A contest robot has four flame sensors deep inside its tower. They must all draw out backward together with a hatch, and this part holds one sensor to that hatch. Distances are in mm behind the front face of the wall that the sensors look through.

- Wall: 3 thick, with a window 19 wide and 15 high.
- Hatch: inner face at 48, 3 thick, with a slot 14.6 × 3.2 for this part.
- Sensor board: 32 × 14, reaching 17 out in front of the wall, with an M3 hole at 8.
- Side boards leave 21.7 between them near the wall.
- The part must not touch the wall when the hatch closes.
- It carries a 3 g sensor and the pull of its lead.
- Needed: four a year.

The sensor's screw lies 40 mm in front of the hatch, so the part is a small cantilever shelf. With a 3 g load, 3 mm plywood is ample, and it suits the hatch's 3.2 mm slot. The outline and hole are routed.

It is 18 mm wide, wider than the 14 mm sensor board and nearly 2 mm clear of the side boards on each side. The front edge stops 0.5 mm behind the wall, so the hatch closes on its own seat and not on the trays. Only the sensor board goes on through the window.

At the back, a tongue 12 mm wide and 3 mm long is glued into the hatch, flush with its outside. Reliefs at its root let the shoulders bear on the hatch and keep the tray square. A 3.4 mm hole takes the sensor's M3 screw.

The model, in CadQuery:

```python
"""Tray. Reaches from the hatch to the sensor wall, and holds a flame module through its window"""

import cadquery as cq

THIN = 3
RELIEF = 1.3  # radius in the corners of mortises and at the roots of tenons
CLEAR = {2: 2.4, 3: 3.4, 4: 4.5, 5: 5.5}  # clearance holes by thread
BAY_BACK = 35
SLOT_W = 20
WING_Y = SLOT_W / 2 + THIN
TRAY_W = 18
TRAY_TENON = (-6, 6)
TRAY_GAP = 0.5
FLAME_HOLE = 8

half, front, back = TRAY_W / 2, THIN + TRAY_GAP, BAY_BACK + WING_Y
left, right = TRAY_TENON

# The cutter's reliefs lie in the tenon's flanks, inside the mortise.
tray = (
    cq.Workplane("XY")
    .moveTo(-half, front)
    .lineTo(half, front)
    .lineTo(half, back)
    .lineTo(right, back)
    .threePointArc((right - RELIEF, back + RELIEF), (right, back + 2 * RELIEF))
    .lineTo(right, back + THIN)
    .lineTo(left, back + THIN)
    .lineTo(left, back + 2 * RELIEF)
    .threePointArc((left + RELIEF, back + RELIEF), (left, back))
    .lineTo(-half, back)
    .close()
    .extrude(THIN)
    .faces(">Z")
    .workplane(origin=(0, FLAME_HOLE, 0))
    .hole(CLEAR[3])
)

result = tray
```
